- Closes the hand hole through which a fitter reaches the rotating diodes of an alternator. Behind it the rotor turns at 1,800 rpm and carries live parts.
- The frame is a steel cylinder, 900 mm outside. Datum: the hole's middle, on the frame's side at the height of its axis.
- Hole: 190 mm along the axis, 220 mm high, corners of 25 mm.
- The frame has two M6 threads, 17.5° above and below the datum.
- Along the axis, a foot's gusset stands 125 mm to one side and the frame's end ring 147 mm to the other.
- Taken off from a walkway, with one spanner. Vibration, air at 40 °C and more.
- Quantity: 60 a year.

A flat plate would touch a round frame along one line only, so the cover is rolled to the frame's own 450 mm radius. It is 2 mm DC01 steel, laser-cut with its holes, rolled and powder-coated; 60 a year don't repay a press tool.

- **220 mm along the axis.** It laps the hole by 15 mm on each side and stays 15 mm clear of the gusset.
- **40° of arc.** The hole takes up about 28°, so some 46 mm of cover lie on the frame above and below it. That is room for a screw 26 mm from the hole's edge.
- **Two 6.6 mm holes,** one at each end on the middle line. The curve stiffens the sheet along the axis, so the long edges need no screws of their own, and the fitter has only two to undo.

The model, in CadQuery:

```python
"""Diode cover. The origin is on the frame's axis, which runs along x; the datum lies at y = 450, and z points up."""

import cadquery as cq

CLEAR = {4: 4.5, 5: 5.5, 6: 6.6, 8: 9, 10: 11, 12: 13.5, 16: 17.5, 20: 22}
FRAME_D = 900
DIODE_COVER = (220, 2, 40)
DIODE_COVER_SCREW = 17.5
BOTH = (-1, 1)

w, t, arc = DIODE_COVER
cover = (
    cq.Workplane("XY")
    .center(0, (FRAME_D + t) / 2)
    .rect(w, t)
    .revolve(arc, (0, -(FRAME_D + t) / 2, 0), (1, -(FRAME_D + t) / 2, 0))
    .rotate((0, 0, 0), (1, 0, 0), -arc / 2)
)
for side in BOTH:
    screw = (
        cq.Workplane("XY")
        .transformed(rotate=(side * DIODE_COVER_SCREW - 90, 0, 0))
        .workplane(offset=FRAME_D / 2 + t)
        .circle(CLEAR[6] / 2)
        .extrude(5, both=True)
    )
    cover = cover.cut(screw)

result = cover
```
